- Closes the back of a rack power unit and lets out the cooling air.
- Datum: x from the centre line, z up from the unit's underside, depth forward from the panel's rear face.
- Six rectifiers blow at it from x -214 to 107, z 1 to 85: 41 l/s in all, possibly with no other way out.
- Sides: inner faces at x ±219, 3.3 mm holes 8 mm forward, at z 25, 88 and 150.
- Floor: an upright flange 14 mm high, its face 1 mm forward, with 3.3 mm holes at x -107, 0, 107, z 8. The floor's side flanges end 17 mm forward.
- Top cover: underside at z 176.
- Earthed bolt heads come within 7.4 mm of the rear face. A 12 mm finger must not get in.
- Carries up to 157 N from the floor to the sides. 3,000 a year.

The air sets the pattern. I use 943 hexagons, 4.5 mm across flats, with 1.05 mm webs. Hexagons leave even webs, so the field is about 65% open: 165 cm², or 2.5 m/s at 41 l/s. A 12 mm finger stays out.

The field covers only the rectifiers' width and starts at z 15.75, just above the floor's flange, which would otherwise blank the lowest row. The rest stays solid.

Legs 14 mm long fold forward along both sides and take three rivets each; three more rivets join the floor, about 52 N apiece. The sheet is flat behind the bolts, so nothing reaches toward them. Galvanised steel, 1 mm, needs no paint in this place. A turret punch with cluster tools makes many vents at a stroke, and then the two legs are bent.

The model, in CadQuery:

```python
"""Rear panel. Outer face at y = 0; the rectifiers blow out through it"""

import cadquery as cq

W = 442
H = 177                                     # 4U
T = 1                                       # sheet
BEND = 2 * T                                # outside radius of every bend in it
WALL = W / 2 - 2 * T                        # inner face of a side
FLANGE = 14
FIXING_UP = 8
RIVET_HOLE = 3.3
REAR_RIVETS = [(-FIXING_UP, z) for z in (25, 88, 150)]
VENT_AF, COLUMN, ROW = 4.5, 4.81, 5.55      # hexagonal vents and their pitches
BAY = 107
DIVIDER_X = [BAY * (i - 2) for i in range(5)]
KEEL_X = DIVIDER_X[1:4]


def honeycomb(columns, rows):
    """Place of each vent; odd columns stand half a row off."""
    return [
        ((i - (columns - 1) / 2) * COLUMN, (j + i % 2 / 2) * ROW)
        for i in range(columns)
        for j in range(rows - i % 2)
    ]


REAR_VENTS = [(x - BAY / 2, z + FLANGE + 4) for x, z in honeycomb(65, 15)]

# A bend of inside radius T with its leg
c = 0.5 ** 0.5
flange = (
    cq.Workplane("XY")
    .moveTo(WALL - BEND, 0)
    .threePointArc((WALL - BEND + BEND * c, -BEND + BEND * c), (WALL, -BEND))
    .lineTo(WALL, -FLANGE)
    .lineTo(WALL - T, -FLANGE)
    .lineTo(WALL - T, -BEND)
    .threePointArc((WALL - BEND + T * c, -BEND + T * c), (WALL - BEND, -T))
    .close()
    .extrude(H - BEND)
)
rivets = (
    cq.Workplane("YZ", origin=(WALL - BEND, 0, 0))
    .pushPoints(REAR_RIVETS)
    .circle(RIVET_HOLE / 2)
    .extrude(BEND)
)
flange = flange.cut(rivets)

# The web, drawn as one face with all its vents
web = (
    cq.Workplane("XZ")
    .rect(2 * (WALL - BEND), H - BEND, centered=(True, False))
    .pushPoints(REAR_VENTS)
    .polygon(6, 2 * VENT_AF / 3 ** 0.5)
    .pushPoints([(x, FIXING_UP) for x in KEEL_X])
    .circle(RIVET_HOLE / 2)
    .extrude(T)
)

result = web.union(flange, clean=False).union(flange.mirror("YZ"), clean=False)
```
